- Holds a radio aerial upright beside a drone's frame corner, under the nose cover.
- Datum: the aerial's axis, on the flat top of the corner bracket; x forward, y toward the machine's middle.
- The bracket offers two of the M4 screws that clamp it to the frame, at (−18, −21) and (−18, 44). Its front edge is at x = −7, with free space below beyond it.
- The aerial weighs 25 g, is 20 mm across at its foot and 42 mm high, and has an M4 thread in its base. The foot should stand 3 mm above the bracket.
- The opposite corner is a mirror image and needs an aerial too.
- Flight vibration; some spray.
- 6,000 a year in all, both sides together.

With only 25 g to carry, a flat plate is enough. The aim is one part for both sides. The plate is 3 mm thick and the same above and below its middle plane, with draft both ways from there, so turned over it becomes its own mirror image. One mould then makes all of them, in glass-filled nylon.

The outline is a blunt triangle, 35 × 77 mm. Its long side carries the two bracket screws, and its nose reaches past the bracket's edge to the aerial. The aerial's screw comes up from below there, where its head hangs free, about 3 mm clear of the bracket.

All three holes are narrowest at the middle plane and open slightly toward both faces, so the pins of either mould half release. The aerial's hole is 4.5 mm there, the two for the bracket screws 6.9 mm.

The two bracket screws also hold the frame's joint together. Bare nylon under their heads creeps, and their clamp on the bracket slackens. So each of their holes takes a pressed-in stainless sleeve, 7 mm across, 4.5 mm in the bore and 3 mm long, which passes the clamp straight from head to bracket. The hole is 7 mm wide at the faces, where the sleeve starts, and grips it by 0.1 mm at the middle; at least 2.4 mm of nylon is left round it. The screws' heads, 7.6 mm across, reach 0.3 mm past the sleeves and keep the plate down. Plain sleeves, as long as the plate is thick, let it still be turned over.

The model, in FreeCAD:

```python
"""Aerial holder. A bridge between two screws of a corner bracket; turned over, it serves the other side.

The origin lies in the plate's middle plane, 1.5 mm above the bracket and 2 mm behind the aerial's axis.
"""

from math import cos, radians, tan
import FreeCAD as App
import Part
from FreeCAD import Vector


def tand(angle):
    return tan(radians(angle))


Z = Vector(0, 0, 1)
SIDES = (-1, 1)  # below and above the middle plane
M4_CLEAR = 4.5
BEAM_Y = 155
CROSS_X = 254
BOSS_SCREWS = [(-12, -8), (12, -8), (-12, 57), (12, 57)]  # from the corner
TURRET_AT = (282, 142)


def outline(points, z, inset=0):
    """The wire of a convex, anticlockwise polygon at height z, set in all round by inset; a third number rounds that corner."""
    corners, edges = [], []
    for before, (x, y, r), after in zip(points[-1:] + points, points, points[1:] + points[:1]):
        corner = Vector(x, y, z)
        a = (corner - Vector(before[0], before[1], z)).normalize()
        b = (Vector(after[0], after[1], z) - corner).normalize()
        at = corner + Z.cross(a + b) * (inset / (1 + a.dot(b)))
        radius = r - inset
        half_turn = a.getAngle(b) / 2
        reach = radius * tan(half_turn)
        middle = at + (b - a).normalize() * (radius / cos(half_turn) - radius)
        corners.append((at - a * reach, middle, at + b * reach))
    for (start, middle, end), (following, _, _) in zip(corners, corners[1:] + corners[:1]):
        edges.append(Part.Arc(start, middle, end).toShape())
        edges.append(Part.LineSegment(end, following).toShape())
    return Part.Wire(edges)


def parted(points, half, draft):
    """An outline extruded to both sides of a parting plane, with draft."""
    below, above = [
        Part.makeLoft([outline(points, 0), outline(points, side * half, half * tand(draft))], True, True)
        for side in SIDES
    ]
    return below.fuse(above).removeSplitter()


def boss(x, y, d, z1, draft=0):
    """A round boss or pin, d across at the middle plane, narrowing by the draft toward z1."""
    height = abs(z1)
    return Part.makeCone(d / 2, d / 2 - height * tand(draft), height, Vector(x, y, 0), Vector(0, 0, z1))


AERIAL_FEET = [Vector(CROSS_X + x - TURRET_AT[0], TURRET_AT[1] - BEAM_Y + y, 0) for x, y in BOSS_SCREWS[1::2]]
AERIAL_HOLDER_T = 3
SLEEVE_HOLE = 6.9  # grips a stainless sleeve, 7 across and 3 long, that takes a bracket screw's clamp off the nylon

a, b = AERIAL_FEET
plate = parted([(a.x - 6, a.y - 6, 5), (a.x + 7, a.y - 6, 5), (13, -8, 8), (13, 10, 8), (b.x + 7, b.y + 6, 5), (b.x - 6, b.y + 6, 5)], AERIAL_HOLDER_T / 2, 3)
for at, d in ((a, SLEEVE_HOLE), (b, SLEEVE_HOLE), (Vector(2, 0, 0), M4_CLEAR)):
    for s in SIDES:
        plate = plate.cut(boss(at.x, at.y, d, s * 2, -2))

result = plate
Part.show(result)
```
